- One short side of the six-sided welded base ring under a hexapod. It carries the feet of two legs. 20 a year.
- Datum: middle of the sole; X along the side, Y inward, Z up.
- Each end meets a long side at a 60° turn. Corner to corner on the centre line is 398.4 mm. The neighbours are 148 mm wide and, finished, 70 mm high.
- Two leg seats stand on top. Each needs two M8 screws, at X = ±127 and ±153, Y = −16.5, and a 6 mm dowel, at X = ±140, Y = 1.5. The screws come from below.
- Two cable sockets, M25 × 1.5, enter the inner face at X = ±45, Z = 35.
- A cable harness is laid through by hand before a floor plate closes the sole.
- Each leg pushes with up to 6.85 kN, leaning 39° inward. All ring seats must end in one plane.

The beam must be stiff, hollow and true after welding. Box section in S235 gives all three: it is sawn with 30° mitres, welded into the ring and only then faced and drilled.

The stock is 148 mm wide and 75 mm high with a 10 mm wall. That is not a standard rolled size, so the box is first welded from 10 mm S235 plate: two strips 148 mm wide for top and sole, and two 55 mm high between them, with full-penetration seams along the corners. Facing takes 2.5 mm off top and sole, which removes the weld distortion and leaves 7.5 mm under the seats. The side walls keep their 10 mm, enough for more than six turns of the M25 × 1.5 socket threads.

Two hand holes of 130 × 80 mm are cut in the sole at X = ±95. They reach the harness, the sockets and the heads of the seat screws, the outermost of which lies at X = 153 inside a hole that ends at 160. A 60 mm bridge stays between them. The top has no large openings, because it takes the leg load. The dowel holes are reamed, so that a leg seat returns to its place, but for the small turn that its screws' play allows.

CAD program (FreeCAD, mm):

```python
"""Foot beam."""

import math
import FreeCAD as App
import Part
from FreeCAD import Vector

LEAD_IN = 0.5  # chamfer at bores and spigots
BOX_W = 148
BOX_H = 70
MITRE = 30
BASE_STOCK_H = 75
BASE_STOCK_R = 6
BOX_WALL = 10
BASE_FACED = (BASE_STOCK_H - BOX_H) / 2  # comes off the top and the sole once the ring is welded
DECK_T = BOX_WALL - BASE_FACED
SHORT_AT, LONG_AT = 545, 445  # centre of the ring to the middle of its beams
SHORT_L = 2 * (LONG_AT - SHORT_AT / 2) / math.cos(math.radians(MITRE))
HAND_HOLE, HAND_HOLE_Y = (130, 80), -5  # in the ring's sole, where the floor plate closes them
FOOT_HAND_HOLES = (-95, 95)
SOCKET_THREAD = 25
LEG_ENTRIES = (-45, 45)
FOOT_X = 140
FOOT_Y = 530
SEAT_TILT = 36
SEAT_L = 33
JOINT_FLANGE = 7
SEAT_SCREWS, SEAT_DOWEL = [(-13, -8), (13, -8)], (0, 10)
BALL_IN = (SEAT_L + JOINT_FLANGE) * math.sin(math.radians(SEAT_TILT))
X, Y, Z = Vector(1, 0, 0), Vector(0, 1, 0), Vector(0, 0, 1)
CLEARANCE = {3: 3.4, 4: 4.5, 5: 5.5, 6: 6.6, 8: 9, 10: 11, 12: 13.5}


def sink(shape, points, way, d, depth, mouth=0.0):
    """Cuts round holes into a face that looks along way; mouth is a 90 degree countersink's diameter."""
    down = way * -1
    tools = [Part.makeCylinder(d / 2, depth, p, down) for p in points]
    if mouth:
        tools += [Part.makeCone(mouth / 2, d / 2, (mouth - d) / 2, p, down) for p in points]
    for tool in tools:
        shape = shape.cut(tool)
    return shape


def rounded(box, way, radius):
    """Rounds the edges of a box that run along way."""
    edges = [e for e in box.Edges if abs(e.tangentAt(e.FirstParameter).dot(way)) > 0.99]
    return box.makeFillet(radius, edges)


FOOT_SOLES = [Vector(x, SHORT_AT - FOOT_Y - BALL_IN, BOX_H) for x in (-FOOT_X, FOOT_X)]


def base_stock(length):
    stock = Part.makeBox(length, BOX_W, BASE_STOCK_H, Vector(-length / 2, -BOX_W / 2, -BASE_FACED))
    inner_w = BOX_W - 2 * BOX_WALL
    inner = Part.makeBox(length + 2, inner_w, BOX_H - 2 * DECK_T, Vector(-length / 2 - 1, -inner_w / 2, DECK_T))
    return rounded(stock, X, BASE_STOCK_R).cut(inner)


def hand_hole(x):
    """Lets a hand lay the harness past the mitres, wire the sockets and set the seats' screws."""
    length, width = HAND_HOLE
    box = Part.makeBox(length, width, DECK_T, Vector(x - length / 2, HAND_HOLE_Y - width / 2, 0))
    return rounded(box, Z, 15)


def mitred_beam(length, hand_holes):
    """Makes a side of the ring; -y is outward."""
    run = BOX_W * math.tan(math.radians(MITRE))
    outline = Part.makePolygon([
        Vector(-length / 2 - run, -BOX_W, 0),
        Vector(length / 2 + run, -BOX_W, 0),
        Vector(length / 2 - run, BOX_W, 0),
        Vector(-length / 2 + run, BOX_W, 0),
        Vector(-length / 2 - run, -BOX_W, 0),
    ])
    shape = base_stock(2 * length).common(Part.Face(outline).extrude(Z * BOX_H))
    for x in hand_holes:
        shape = shape.cut(hand_hole(x))
    return shape


beam = mitred_beam(SHORT_L, FOOT_HAND_HOLES)
beam = sink(beam, [sole + Vector(*p, 0) for sole in FOOT_SOLES for p in SEAT_SCREWS], Z, CLEARANCE[8], DECK_T)
beam = sink(beam, [sole + Vector(*SEAT_DOWEL, 0) for sole in FOOT_SOLES], Z, 6, DECK_T, mouth=6 + 2 * LEAD_IN)
beam = sink(beam, [Vector(x, BOX_W / 2, BOX_H / 2) for x in LEG_ENTRIES], Y, SOCKET_THREAD, BOX_WALL)

result = beam.removeSplitter()
Part.show(result)
```
